- One of three electrical contacts in the tether and charging port of an underwater drone; 6,000 a year.
- It passes through the polycarbonate floor of the port, 3.4 mm thick, in a 2.1 mm hole. Datum: the floor's outer face.
- A flat terminal, 4 mm across, meets it 1.2 mm above the floor. A rubber collar with a bore of 4.6 mm seals round the pair.
- Inside the hull it takes a lead 1.2 mm thick over its insulation. Nobody can reach it once the hull is shut.
- Current about 1.2 A at 24 V while charging. The port stands open to salt water between dives.
- Water at 1 MPa from outside. When the drone is hauled up by its tether, the plug tips and presses on one contact with about 530 N.

The part is a small headed pin, turned from phosphor bronze bar and gold-plated, because bare metal in an open wet port would soon stop conducting.

The head is 4 mm across, which leaves 0.3 mm to the rubber collar, and 1.2 mm high to meet the terminal. It lies on the floor as a shoulder: the water pushes it inward with 12.6 N, onto its adhesive and not off it.

A 2 mm pin runs 6.5 mm inward, so 3.1 mm of it stands clear inside. The last 2.5 mm is drilled 0.8 mm for the stripped lead and crimped before bonding. A crimp needs no solder heat near the plastic.

The weak spot is the tipping load. 530 N on a shoulder of 9.1 mm² is 58 MPa, about what polycarbonate yields at. A wider head would help, but the collar leaves it no room. It needs a pull test.

The part in CadQuery (millimetres):

```python
"""Port contact. Its lead is crimped into the pin before it is bonded in."""

import cadquery as cq

CONTACT_HEAD = (4, 1.2)
CONTACT_PIN = 2
CONTACT_LENGTH = 6.5
CRIMP_BORE = (0.8, 2.5)


def contact(length):
    """Its head lies on z = 0 and its pin hangs below."""
    diameter, high = CONTACT_HEAD
    head = cq.Workplane("XY").circle(diameter / 2).extrude(high)
    pin = cq.Workplane("XY").circle(CONTACT_PIN / 2).extrude(-length).faces("<Z").chamfer(0.3)
    return head.union(pin)


bore, depth = CRIMP_BORE
crimp = cq.Workplane("XY", origin=(0, 0, -CONTACT_LENGTH)).circle(bore / 2).extrude(depth)

result = contact(CONTACT_LENGTH).cut(crimp)
```
